Four coils of one motor phase work in parallel, and a single conductor has to feed them from one supply lead.

It lies in a moulded ring behind the winding. Angles count from the supply lead, anticlockwise as seen from the rear, the one direction the conductor may run; sizes in mm.
- Coil ends: 0.75 wires standing upright at radius 29.8, at 11.5°, 101.5°, 191.5° and 281.5°. Each is soldered to the conductor's side.
- Supply lead: 2 mm² strand, soldered at radius 28.8, about 5 above the conductor's plane, where an iron can reach.
- Neighbouring phases: bare conductors and coil ends up to radius 26.9 inside, and from 30.5 outside.
- Current: 10.3 A continuous, 32 A for short peaks.
- Surroundings at 120 °C, varnished in place. 8,000 a year.

All four joints lie on one circle, so the plainest conductor is a hoop of round copper wire. Bending wastes no metal, where a stamped ring would throw away its middle.

I take 1.5 mm wire, 1.77 mm² in section. Next to the lead it carries the whole phase: 10.3 / 1.77 = 5.8 A/mm². The hoop is 173 mm long and has 2.3 milliohms at 120 °C. Each coil end takes a quarter of the current off it, so it loses under 0.1 W at rated current.

Its mean radius is 28.7 mm. The wire's outer edge is then at 29.45, against the coil ends, which are soldered there without being bent. Inside and outside, 1 mm remains to the next phase's coil ends.

The start turns upright through a 2 mm bend and ends in 3.1 mm of straight stub, 5.1 mm above the hoop, for the supply lead. No separate terminal is needed. The hoop runs on for 345° from the bend, past the last coil, and stays open.

CAD program (build123d, mm):

```python
"""Bus bar V. The hoop lies in z = 0, with +z to the rear, and starts on the x axis, 4 degrees past the supply lead."""

from build123d import *

BAR_D = 1.5
BAR_BEND = 2
BAR_STUB = 3.1
BAR_ARC = 345
BAR_R = {"U": 25.4, "V": 28.7, "W": 32, "star": 35.3}
radius = BAR_R["V"]
stub = True

with BuildPart() as bar:
    with BuildLine() as path:
        if stub:
            Line((radius, -BAR_BEND, BAR_BEND + BAR_STUB), (radius, -BAR_BEND, BAR_BEND))
            TangentArc((radius, -BAR_BEND, BAR_BEND), (radius, 0, 0), tangent=(0, 0, -1))
        CenterArc((0, 0), radius, 0, BAR_ARC)
    start = Plane((radius, -BAR_BEND, BAR_BEND + BAR_STUB)) if stub else Plane((radius, 0, 0), z_dir=(0, 1, 0))
    with BuildSketch(start):
        Circle(BAR_D / 2)
    sweep(path=path.line)

result = bar.part
```
